A swinging frame hangs on a horizontal steel shaft with an aluminium hub on each end. This part keeps a hub from creeping off.

- Datum: the hub's outer end face. The hub's bore is 30 mm, and its edge is broken by an 8 mm keyway and by a clamping slit, 3 mm wide on the hub with the recess and 6 mm on the other.
- On one hub that face is the floor of a recess 39 mm across and 6 mm deep.
- The shaft ends 1 mm inside the datum and has an M10 thread 20 mm deep in its centre.
- Axial load: 100 N, when a 12 kg carriage is stopped from 0.5 m/s within 15 mm.
- Hands and hoses pass the shaft's ends, so no screw head may stand proud.
- Indoors, in oily air.
- 800 a year.

The part has to press on the hub and not on the shaft. The 1 mm gap at the shaft's end allows that, so a plain flat face will do.

At 36 mm across it overlaps the 30 mm bore by 3 mm all round and leaves 1.5 mm of room in the recess. The ring that bears is about 270 mm² after the keyway and the hub's clamping slit, so 100 N is nothing to it.

A countersunk M10 screw keeps the end smooth. Its 90° head is 22.4 mm wide, and the cone down to the 11 mm hole takes 5.7 mm. With a 1.3 mm land below it, the washer is 7 mm thick.

It is turned from free-cutting bar in one chucking and parted off. The outer edge has a 1 mm chamfer for hands and hoses.

The part in CadQuery (millimetres):

```python
"""Shaft washer."""

import cadquery as cq

CLEAR = {3: 3.4, 4: 4.5, 5: 5.5, 6: 6.6, 8: 9, 10: 11}
END_WASHER_D, END_WASHER_T = 36, 7


def make_shaft_washer():
    return (
        cq.Workplane("XY")
        .circle(END_WASHER_D / 2)
        .extrude(END_WASHER_T)
        .faces(">Z")
        .edges()
        .chamfer(1)
        .faces(">Z")
        .workplane(origin=(0, 0, END_WASHER_T))
        .cskHole(CLEAR[10], 22.4, 90)
    )


result = make_shaft_washer()
```
